- Clamps a toothed belt to a flat wall so that the wall moves with the belt.
- Belt: 5 mm pitch, 15 mm wide, teeth 2.1 mm high on a 1.7 mm back. The back lies on the wall and the teeth face away.
- Four M4 screws come through the wall in a row parallel to the belt, 11 mm from its centreline, at 10 and 25 mm either side of the middle.
- On the belt's other side a sliding arm passes 9 mm from the centreline, so screws can stand on one side only.
- Beyond the screws a second wall stands 15 mm from the centreline, and in some places guide blocks pass 8.6 mm in front of the wall that the belt lies on. The jaw must clear both.
- Load: 675 N along the belt. In some places the belt's two ends meet in the middle of the jaw, and each half must hold alone.
- Four per robot, 800 a year.

Screws on one side only would tilt a plain clamp and let the teeth climb out. So the jaw has a heel 1.7 mm high, exactly the belt's back. The screws pull the heel tight on the wall, metal on metal, and the toothed part then stands at a fixed distance from it.

Fourteen grooves at 5 mm pitch make it 70 mm long. Where two belt ends meet, seven teeth hold each: 675 / 7 = 96 N a tooth. The grooves are 3 mm wide and 2.2 mm deep, so the teeth do not bottom.

The toothed part is only 4 mm thick, 1.8 mm under the grooves, and overhangs the screws. Steel is three times as stiff as aluminium there, and gives the M4 threads a sound hold in the 5.7 mm heel. The jaw is milled from a block and zinc plated.

CAD program (CadQuery, mm):

```python
"""Belt jaw. The belt runs along x with its centreline at y = 32; the wall is at z = 1.7, and the belt's teeth point down from it."""

import cadquery as cq

BELT_PITCH = 5
BELT_BACK = 1.7
GROOVE_W, GROOVE_DEPTH = 3, 2.2
DOUBLING_W = (24.5, 39.5)
JAW_T, JAW_L, JAW_W, JAW_HEEL, JAW_SCREW_W, JAW_SCREWS = 4, 70, (24, 46.5), 40, 43, (-25, -10, 10, 25)
JAW_GROOVE = (JAW_W[0], DOUBLING_W[1] - 0.2)


def make_belt_jaw():
    """Four screws draw its heel tight, metal on metal; the steel comb then stands one belt's back off the wall, so the teeth cannot climb out."""
    jaw = (
        cq.Workplane("XY", origin=(0, sum(JAW_W) / 2, -JAW_T))
        .rect(JAW_L, JAW_W[1] - JAW_W[0])
        .extrude(JAW_T + BELT_BACK)
        .edges("|Z")
        .fillet(1)
    )
    step = cq.Workplane("XY", origin=(0, JAW_W[0], 0)).box(
        JAW_L, JAW_HEEL - JAW_W[0], BELT_BACK, centered=(True, False, False)
    )
    grooves = (
        cq.Workplane("XY", origin=(0, sum(JAW_GROOVE) / 2, BELT_BACK))
        .rarray(BELT_PITCH, 1, JAW_L // BELT_PITCH, 1)
        .slot2D(JAW_GROOVE[1] - JAW_GROOVE[0] + GROOVE_W, GROOVE_W, 90)
        .extrude(-(BELT_BACK + GROOVE_DEPTH))
    )
    screws = (
        cq.Workplane("XY", origin=(0, JAW_SCREW_W, BELT_BACK))
        .pushPoints([(x, 0) for x in JAW_SCREWS])
        .circle(4 / 2)
        .extrude(-(BELT_BACK + JAW_T))
    )
    return jaw.cut(step).cut(grooves).cut(screws)


result = make_belt_jaw()
```
